- Turns a robot's head and lets the head's leads pass up through its middle.
- Datum: the neck's axis, at the lower bearing's underside; heights upward.
- Lower bearing: 25 mm bore, 7 mm high, pressed on this part.
- Pinion: acetal, module 1, 28 teeth, 36 mm from the axis, from -20 to -12 mm. A dimple in its underside faces the neck's axis when the servo is at its middle.
- Neck piece above: a 22 mm socket whose floor is at 23 mm. It must be fixed to this part, and can be reached from above. Its floor has a 9 x 18 mm slot for the leads.
- Stop: a fixed skirt, 19.2 to 21.5 mm from the axis, hangs down to -8 mm. Its gap, opposite the pinion, lets a 3.6 mm wide stop swing 48 degrees each way.
- Load: 0.49 N m with the servo stalled.
- The servo's middle must match the head's at assembly.
- Dry, no greasing; 2,000 a year.

Gear, sleeve and stop are one acetal moulding, since acetal runs dry. Against an acetal pinion it wears faster than against nylon, which teeth so slow and lightly loaded can bear. The centre distance asks for 44 teeth. At stall they carry 0.49 N m / 22 mm = 22 N, or about 8 MPa over the 7 mm face.

The gear's underside is hollowed to a 2.5 mm web, which keeps the walls even, so the teeth cool round. The journal is moulded with stock and turned to a light press in the bearing.

Above it, a 21.6 mm sleeve rises to the neck's floor. Two small bosses inside take 2.2 mm screws from above and leave 9.8 mm between them, so the slot stays clear for the leads.

A 3.6 mm lug stands opposite the pinion. Stalled against the skirt it bends with about 6 MPa. A dimple in the underside marks the middle for assembly.

The model, in CadQuery:

```python
"""Neck gear. The gear with its stop lug and its hollow sleeve, which stands in the lower bearing and reaches up into the neck."""

import math
import cadquery as cq

WALL = 2.5
RIB_DRAFT, PIN_DRAFT = 0.6, 0.52
SMALL_SCREW = 2.2  # thread-forming screws
PILOT = {SMALL_SCREW: 1.7}
TOOTH_PLAY = 0.12  # modules
PRESS, SEAT_LEAD = 0.08, 0.5  # bearing seats are cut to a press with a lead-in
NECK_BEARING = (25, 37, 7)  # 6805
NECK_PLAY = 0.3
NECK_MODULE = 1
NECK_TEETH = 44
TIMING_MARK = (1.2, 0.4, 1.4)  # diameter, depth, and distance inside the roots of the teeth
NECK_GEAR_Z, NECK_GEAR_FACE = -19.5, 7
SLEEVE_D, SLEEVE_BORE, SLEEVE_TOP, SLEEVE_SCREW_X = 21.6, 18, 23, 7.6
STOP_LUG = (21.5, 3.6)


def tan(angle):
    return math.tan(math.radians(angle))


def peg(x, y, z0, z1, d, draft):
    """A round from z0, where it is d across, to z1; it widens by the draft."""
    length = abs(z1 - z0)
    cone = cq.Solid.makeCone(d / 2, d / 2 + length * tan(draft), length, cq.Vector(x, y, z0), cq.Vector(0, 0, math.copysign(1, z1 - z0)))
    return cq.Workplane(obj=cone)


def turned(points):
    """A profile of (radius, height) turned about Z."""
    return cq.Workplane("XZ").polyline(points).close().revolve(360, (0, 0, 0), (0, 1, 0))


def gear(module, teeth, z0, z1):
    """Involute spur teeth, 20 degrees, with backlash for moulded gears; a tooth points along x."""
    pitch = module * teeth / 2
    base, root, tip = pitch * math.cos(math.radians(20)), pitch - 1.25 * module, pitch + module
    step, knee = 2 * math.pi / teeth, (root + tip) / 2

    def involute(r):
        return math.tan(math.acos(base / r)) - math.acos(base / r)

    def half(r):
        return (math.pi - 2 * TOOTH_PLAY) * module / (4 * pitch) + involute(pitch) - involute(max(r, base))

    def at(r, a):
        return (r * math.cos(a), r * math.sin(a))

    outline = cq.Workplane("XY", origin=(0, 0, z0)).moveTo(*at(root, -half(root)))
    for k in range(teeth):
        up, down = ([at(r, k * step + way * half(r)) for r in (root, knee, tip)] for way in (-1, 1))
        outline = (
            outline.threePointArc(up[1], up[2])
            .lineTo(*down[2])
            .threePointArc(down[1], down[0])
            .lineTo(*at(root, (k + 1) * step - half(root)))
        )
    return outline.close().extrude(z1 - z0)


top, (bore, _, width), (reach, lug) = NECK_GEAR_Z + NECK_GEAR_FACE, NECK_BEARING, STOP_LUG

wheel = gear(NECK_MODULE, NECK_TEETH, NECK_GEAR_Z, top)
wheel = wheel.cut(peg(0, 0, top - WALL, NECK_GEAR_Z, NECK_MODULE * (NECK_TEETH - 8), 1))

# A dimple in a gear's underside. The two marks face each other with the head straight and the servo at its middle.
mark_d, mark_depth, inside = TIMING_MARK
mark_x = NECK_MODULE * (NECK_TEETH / 2 - 1.25) - inside
wheel = wheel.cut(cq.Workplane("XY", origin=(mark_x, 0, NECK_GEAR_Z)).circle(mark_d / 2).extrude(mark_depth))

# The shoulder, the bearing's journal and the sleeve
shoulder_r, seat_r, seat_end = bore / 2 + 1.2, (bore + PRESS) / 2, width + SEAT_LEAD
neck = turned([
    (0, top),
    (shoulder_r + (top + NECK_PLAY) * -tan(1), top),
    (shoulder_r, -NECK_PLAY),
    (seat_r, -NECK_PLAY),
    (seat_r, seat_end - SEAT_LEAD),
    (seat_r - SEAT_LEAD, seat_end),
    (SLEEVE_D / 2 + (SLEEVE_TOP - seat_end) * tan(RIB_DRAFT), seat_end),
    (SLEEVE_D / 2, SLEEVE_TOP),
    (0, SLEEVE_TOP),
])
wheel = wheel.union(neck)

# The stop lug thickens toward its root
lug_length, lug_growth = reach - bore / 2, 2 * (-1 - top) * tan(RIB_DRAFT)
stop = (
    cq.Workplane("XY", origin=(-(reach + bore / 2) / 2, 0, top))
    .rect(lug_length + lug_growth, lug + lug_growth)
    .workplane(offset=-1 - top)
    .rect(lug_length, lug)
    .loft(ruled=True)
)
wheel = wheel.union(stop)

# The hollow, wider below the sleeve
step_z, step_r = width - 2, (bore - 4.4) / 2
hollow = turned([
    (0, SLEEVE_TOP),
    (SLEEVE_BORE / 2, SLEEVE_TOP),
    (SLEEVE_BORE / 2 + (SLEEVE_TOP - step_z) * tan(RIB_DRAFT), step_z),
    (step_r, step_z),
    (step_r + (step_z - NECK_GEAR_Z) * tan(2), NECK_GEAR_Z),
    (0, NECK_GEAR_Z),
])
wheel = wheel.cut(hollow)

# Screw bosses in the sleeve, with cored holes for thread-forming screws
for x in (SLEEVE_SCREW_X, -SLEEVE_SCREW_X):
    wheel = wheel.union(peg(x, 0, SLEEVE_TOP, SLEEVE_TOP - 9, 5.4, -RIB_DRAFT))
for x in (SLEEVE_SCREW_X, -SLEEVE_SCREW_X):
    wheel = wheel.cut(peg(x, 0, SLEEVE_TOP, SLEEVE_TOP - 9, PILOT[SMALL_SCREW] + 0.08, -PIN_DRAFT))

result = wheel
```
